Design the piston of a double-acting gripper cylinder with a closing spring. Heights are from its lower face.

- Bore 50 mm; stroke 31.7 mm between stops 48.7 mm apart. The lower stop is a 28 mm boss, the upper one a ring from 43.6 to 50 mm across.
- Its seal must lie between 5.7 and 15.6 mm up, to stay clear of the ports at both ends of the stroke.
- A steel stem, 15.93 mm thick, ends at 12.5 mm; its end face is 14.9 mm across. An M8 bolt at 20 N m holds it, with a 16 × 1.6 washer and a head 5.3 mm high, which must not pass the lower face.
- The spring is 41 mm outside and 32.6 mm inside, and stands at 3 mm. It pushes with 314 to 516 N.
- It carries a ring magnet, 49 × 45 × 4.
- Forces: 1,370 N up, 1,550 N down, 5 million cycles. 300 a year.

Stops and stroke leave 48.7 − 31.7 = 17 mm for the height. The spring stands in a ring-shaped seat, 27 to 42 mm across, sunk to a 3 mm floor, so the piston costs little length.

The stem bears on a narrow ring round its own seal, about 62 mm². The bolt's 13 kN or so makes 210 MPa there, which calls for 7075-T6. The piston is turned, the seat is milled, and hard anodising protects it from the spring's end.

The floor bends at every grip and every landing, so its root is rounded by 2 mm at the boss and 0.5 mm at the skirt.

At 49.5 mm the metal stays clear of the bore; a 4 mm guide ring does the touching. The O-ring's groove starts at 11.2 mm and is 3.6 mm wide, inside the allowed band. The magnet fits a step at the lower edge. A recess 7.5 mm deep takes washer and bolt head, 6.9 mm together.

The part in CadQuery (millimetres):

```python
"""Piston."""

import cadquery as cq

EDGE, FINE_EDGE = 0.5, 0.3  # broken edges and lead-ins
ROOT_R = 0.5  # root of the skirt, in the spring's seat
BORE_D = 50
ROD_D = 16
PISTON_D, PISTON_H, PISTON_FLOOR = BORE_D - 0.5, 17, 3  # only its guide ring touches the bore
CUP_D, BOSS_D = 42, 27  # the spring stands between them
BOSS_ROOT_R = 2  # the floor bends here at each grip and at each landing on the open stop
SOCKET_Z = 12.5
BOLT_RECESS_D, BOLT_RECESS_L = 20, 7.5
PISTON_GROOVE_D, PISTON_GROOVE_W, PISTON_GROOVE_Z = 44.9, 3.6, 11.2
GUIDE_ID = 47
GUIDE_H = 4
GUIDE_GROOVE_W, GUIDE_GROOVE_Z = GUIDE_H + 0.1, 5.8
STEM_GLAND_D, STEM_GLAND_L, PISTON_HOLE_D = 12, 1.2, 8.4  # the stem seats round the gland on 62 mm2: 210 MPa with its bolt at 20 N m
MAGNET_ID = 45
MAGNET_SEAT_L = 4.5
MAGNET_SEAT_D = MAGNET_ID - 0.1

piston = (
    cq.Workplane("XZ")
    .polyline([
        (BOLT_RECESS_D / 2, 0), (MAGNET_SEAT_D / 2 - EDGE, 0), (MAGNET_SEAT_D / 2, EDGE), (MAGNET_SEAT_D / 2, MAGNET_SEAT_L),
        (PISTON_D / 2 - FINE_EDGE, MAGNET_SEAT_L), (PISTON_D / 2, MAGNET_SEAT_L + FINE_EDGE),
        (PISTON_D / 2, PISTON_H - FINE_EDGE), (PISTON_D / 2 - FINE_EDGE, PISTON_H),
        (ROD_D / 2 + EDGE, PISTON_H), (ROD_D / 2, PISTON_H - EDGE), (ROD_D / 2, SOCKET_Z), (STEM_GLAND_D / 2, SOCKET_Z),
        (STEM_GLAND_D / 2, SOCKET_Z - STEM_GLAND_L), (PISTON_HOLE_D / 2, SOCKET_Z - STEM_GLAND_L),
        (PISTON_HOLE_D / 2, BOLT_RECESS_L), (BOLT_RECESS_D / 2, BOLT_RECESS_L),
    ])
    .close()
    .revolve(360, (0, 0), (0, 1))
)

# grooves of the guide ring and of the seal
for diameter, width, z in (
    (GUIDE_ID, GUIDE_GROOVE_W, GUIDE_GROOVE_Z),
    (PISTON_GROOVE_D, PISTON_GROOVE_W, PISTON_GROOVE_Z),
):
    groove = cq.Workplane("XY").workplane(offset=z).circle(PISTON_D).circle(diameter / 2).extrude(width)
    piston = piston.cut(groove)

# the spring's seat, with both roots rounded
seat = (
    cq.Workplane("XY")
    .workplane(offset=PISTON_FLOOR)
    .circle(CUP_D / 2)
    .circle(BOSS_D / 2)
    .extrude(PISTON_H)
    .faces("<Z").edges(cq.selectors.RadiusNthSelector(0)).fillet(BOSS_ROOT_R)
    .faces("<Z").edges(cq.selectors.RadiusNthSelector(-1)).fillet(ROOT_R)
)
piston = (
    piston.cut(seat)
    .faces(">Z").edges()
    .filter(lambda e: BOSS_D / 2 - 0.01 < e.radius() < CUP_D / 2 + 0.01)
    .chamfer(FINE_EDGE)
)

result = piston
```
